- Closes the top and both sides of a benchtop PCR instrument. Others stand against its sides, so these need to stay free of openings.
- Datum: bench for heights, bulkhead's front face for depths; mm.
- In front it meets mouldings 340 wide and 488 high, with top corners of radius 18. Their rear edge is 3.5 ahead of the bulkhead. The rear panel's outer face is 388 behind it.
- Inside are the base's sides, up to height 55 and bent below 28, and the flanges of both end walls. All are 337 apart over their outer faces. The walls' tops are at 486.
- Each side offers M3 threads at height 43 (depths 58 and 328) and 440 (depths 13 and 375).
- It comes off upward for service and carries only its own weight.
- Mains parts lie inside: exposed metal must be earthed.
- Wiped with 70% ethanol. 1,500 a year.

The job is a plain closed skin over a frame that already carries the loads. One sheet of 1.5 mm DC01 steel, lasered and bent twice, does it without a seam on top. At 1,500 a year this also avoids a mould for a shell 390 mm deep.

- **Bends:** 16.5 mm inside, which gives the 18 mm outside radius of the front mouldings.
- **Length:** 390 mm. The front edge leaves a 1.5 mm seam to the mouldings, and the rear edge is flush with the rear panel.
- **Lower edge:** at height 30. It laps the base's sides by 25 mm and stays 2 mm above their bend.
- **Holes:** four of 3.4 mm in each side, for the M3 threads. There are no others, so the sides stay closed.
- **Finish:** powder coat, for wiping. It insulates, so the earth path needs toothed washers under the screw heads.
- **Mass:** 1,238 x 390 x 1.5 mm at 7.85 g/cm³ is 5.7 kg.

The part in FreeCAD (millimetres):

```python
"""Cover. y = 0 is its front edge, 2 ahead of the bulkhead's front face; z = 0 is the bench."""

import FreeCAD as App
import Part
from FreeCAD import Vector


def grid(xs, ys):
    return [(x, y) for x in xs for y in ys]


W = 340
H = 488
REAR = 390
CORNER = 18
THIN = 1.5
SIDE = W / 2 - THIN  # inner face of the cover
COVER_HEM = 30
BULKHEAD_Y = 2
WALL_SCREW_IN = 13
BASE_SCREWS = grid((60, 330), (43,))
LIP_SCREW_Z = 440
COVER_SCREWS = BASE_SCREWS + grid((BULKHEAD_Y + WALL_SCREW_IN, REAR - WALL_SCREW_IN), (LIP_SCREW_Z,))  # y, z
CLEAR = {2.5: 2.9, 3: 3.4, 4: 4.5, 5: 5.5, 6: 6.6}


def rounded_block(side, top, r):
    """Block from the hem up to top, with its two long top edges rounded."""
    block = Part.makeBox(2 * side, REAR, top - COVER_HEM, Vector(-side, 0, COVER_HEM))
    edges = [e for e in block.Edges
             if abs(e.CenterOfMass.z - top) < 1e-3 and abs(e.CenterOfMass.y - REAR / 2) < 1e-3]
    return block.makeFillet(r, edges)


cover = rounded_block(W / 2, H, CORNER).cut(rounded_block(SIDE, H - THIN, CORNER - THIN))

# each screw hole goes through both sides
holes = [Part.makeCylinder(CLEAR[3] / 2, W, Vector(-W / 2, y, z), Vector(1, 0, 0)) for y, z in COVER_SCREWS]
cover = cover.cut(holes)

result = cover
Part.show(result)
```
